A test multirotor lands on four rubber balls, one under each corner of its frame. This piece holds a ball in place and passes its push into the frame.

The corner is made by two rails, each 30 mm wide, with flush undersides. Take the point where their outer edges cross as the datum, x along one rail and y along the other. A slot for M6 nuts runs along the middle of each rail, 15 mm in from its outer edge. The ball is 184 mm in diameter, with its centre at x = 90, y = 100 mm, below the rails. A 22 mm strap wraps ball and x-rail together, centred at x = 90. The x-rail runs on past the datum and has a frame screw there, so stay inside the datum edges.

A hard landing pushes up with 2.1 kN. We need eight a year.

The ball needs a round seat and the frame offers two edges to bear on, so a flat plate across the corner is enough. I cut it from 5052-H32 sheet by laser: 150 x 170 mm, with a 100 mm hole. The ball's crown sits in the hole and cannot roll sideways. A raw laser-cut edge can cut rubber that a landing presses onto it, so after cutting, the hole's rim is rounded to a 1 mm radius with a rounding cutter. Both faces get it, since half of the corners take the plate turned over. The outer edges are deburred for the strap.

The landing presses the plate against the rails' inner edges, and three M6 screws keep its outer edges from tipping away. Two sit on the x-rail at 45 and 130 mm, which leaves the strap free between them. The third is on the other rail, 150 mm from the corner.

Thickness follows from bending. If the rails share the load, 1,050 N acts 70 mm from the x-rail's inner face: 73.5 N m over a 150 mm width. At 6 mm that is 82 MPa; at 3 mm it would be 327 MPa, past yield. The even sharing is my assumption, and the screws' pull on their slots is still open, so a drop test must settle both.

The part in build123d (millimetres):

```python
"""Cushion seat. Ties a corner of the frame and cups the cushion ball.

The positions below count from the craft's middle. The solid's origin is the plate's middle:
the brief's datum lies at (75, 85) there, and the brief's x and y run from it toward -X and -Y.
"""

from build123d import *

ROTOR_X = 600
BEAM = 60
RAIL = 30
BAY_Y = 460
CORNER_X = ROTOR_X - BEAM / 2 - RAIL / 2
LOW_SIDE_X = CORNER_X - RAIL
BALL_X = 450
BALL_Y = 375
BALL_HOLE = 100
BALL_HOLE_FILLET = 1  # on both faces, as half of the corners take the plate turned over
SEAT_PLATE, SEAT_PLATE_T = (150, 170), 6  # held along two edges, it carries the landing from its ball into the rails
SEAT_PLATE_AT = (LOW_SIDE_X + RAIL / 2 - SEAT_PLATE[0] / 2, BAY_Y + RAIL / 2 - SEAT_PLATE[1] / 2)
SEAT_PLATE_SCREWS = [(410, BAY_Y), (495, BAY_Y), (LOW_SIDE_X, 325)]
CLEAR = {3: 3.4, 4: 4.5, 5: 5.5, 6: 6.6, 8: 9}  # clearance holes

with BuildPart() as part:
    with BuildSketch():
        RectangleRounded(*SEAT_PLATE, 6)
        with Locations(Vector(BALL_X, BALL_Y) - SEAT_PLATE_AT):
            Circle(BALL_HOLE / 2, mode=Mode.SUBTRACT)
        with Locations(*[Vector(p) - SEAT_PLATE_AT for p in SEAT_PLATE_SCREWS]):
            Circle(CLEAR[6] / 2, mode=Mode.SUBTRACT)
    extrude(amount=SEAT_PLATE_T / 2, both=True)
    # a raw laser-cut rim can cut the ball; the outer edges are only deburred
    fillet(part.edges().filter_by(GeomType.CIRCLE).group_by(SortBy.RADIUS)[-1], BALL_HOLE_FILLET)

result = part.part
```
